- Upright in a low yellow fence in front of a conveyor. It ties the lower and upper bars into one frame that can be lifted off.
- Bars: 30 mm square tube with 2 mm wall, horizontal, centres 70 and 550 mm above the floor. The upright is welded to both and must not stick out in front or behind.
- A gearmotor pokes through the fence near one upright, so a slim section is wanted.
- Knocks from shoes and pallet trucks: take 500 N at mid height.
- Needed: 90 a year, at the lowest cost.

The bars leave 480 - 30 = 450 mm between them, and that is the length. A post that fits between them needs only two square saw cuts, with no notches or holes.

I take the same 30 x 30 x 2 mm tube as the bars. Its faces end up flush with theirs, equal walls take the same welding heat, and the shop keeps one size in stock. A 30 x 5 mm flat on edge would be slimmer beside the gearmotor, and a knock from the front would put only 56,000 / 750 = 75 MPa in it, but the same 500 N from the side would put 56,000 / 125 = 450 MPa in it.

For strength, 500 N in the middle of 450 mm gives 56 Nm at most. Divided by 1,810 mm³, which allows for the tube's round corners, that is 31 MPa, far below the yield of S235.

The welds close both ends against the bars, so dust does not collect inside.

The model, in CadQuery:

```python
"""Fence post."""

import cadquery as cq

FENCE = 30
FENCE_WALL = 2
FENCE_Z = (70, 550)

start = FENCE_Z[0] + FENCE / 2
end = FENCE_Z[1] - FENCE / 2
bore = FENCE - 2 * FENCE_WALL

outside = (
    cq.Workplane("XY", origin=(0, 0, start))
    .rect(FENCE, FENCE)
    .extrude(end - start)
    .edges("|Z")
    .fillet(2 * FENCE_WALL)
)
inside = (
    cq.Workplane("XY", origin=(0, 0, start))
    .rect(bore, bore)
    .extrude(end - start)
    .edges("|Z")
    .fillet(FENCE_WALL)
)

result = outside.cut(inside)
```
